A torch holder is clamped to a 16 mm aluminium boom at two places 44 mm apart, and at each place two of these identical parts close round the boom. The holder's upright plate lies 14 mm from the boom's axis and has M3 holes 11 mm above and below that axis; the screws pass the plate and both parts and end in lock nuts on the far side. When the vehicle stands on its torches, each holder takes 11.5 N at 41 mm from the boom's axis and must not turn; with 480 parts a year and use in lake water, the torches should also stay free to be moved along the boom.

The clamp must resist 11.5 N × 41 mm = 470 N·mm by friction, shared by two pairs. At the boom's 8 mm radius that is 29 N a pair. With a friction of 0.2 each M3 screw needs only 29 / (4 × 0.2) = 36 N, so plastic will hold. I print the halves in PA12 powder; they don't rust, and one shape serves both sides of the boom.

- Each half stops 0.4 mm short of the boom's middle. The 0.8 mm gap between them ensures that the screws squeeze the boom and not the blocks.
- The outer face lies 14 mm from the axis, where the outboard half meets the plate, and is 28 mm high.
- The 3.4 mm screw holes pass 1.3 mm from the boom's bore at the closest, which keeps the screws' pull near the boom.
- A width of 10 mm along the boom is enough for the lock nuts.

The part in FreeCAD (millimetres):

```python
"""Half block."""

import FreeCAD as App
import Part
from FreeCAD import Vector

SIDES = (1, -1)  # along y: the screws above and below the boom, whose axis is z
M3_HOLE = 3.4
BOOM_D = 16
BLOCK = 28
BLOCK_WIDE = 10
BLOCK_GAP = 0.8
BLOCK_SCREWS = 22

half = Part.makeBox(
    (BLOCK - BLOCK_GAP) / 2, BLOCK, BLOCK_WIDE,
    Vector(BLOCK_GAP / 2, -BLOCK / 2, -BLOCK_WIDE / 2),
)
corners = [
    e for e in half.Edges
    if abs(e.CenterOfMass.x - BLOCK / 2) < 1e-6
    and abs(abs(e.CenterOfMass.y) - BLOCK / 2) < 1e-6
]
half = half.makeFillet(0.8, corners)

boom = Part.makeCylinder(BOOM_D / 2, 2 * BLOCK_WIDE, Vector(0, 0, -BLOCK_WIDE))
boom.rotate(Vector(0, 0, 0), Vector(0, 0, 1), 180)  # keeps the seam out of the half
screws = [
    Part.makeCylinder(M3_HOLE / 2, 2 * BLOCK, Vector(-BLOCK, s * BLOCK_SCREWS / 2, 0), Vector(1, 0, 0))
    for s in SIDES
]
for tool in [boom] + screws:
    half = half.cut(tool)

result = half.removeSplitter()
Part.show(result)
```
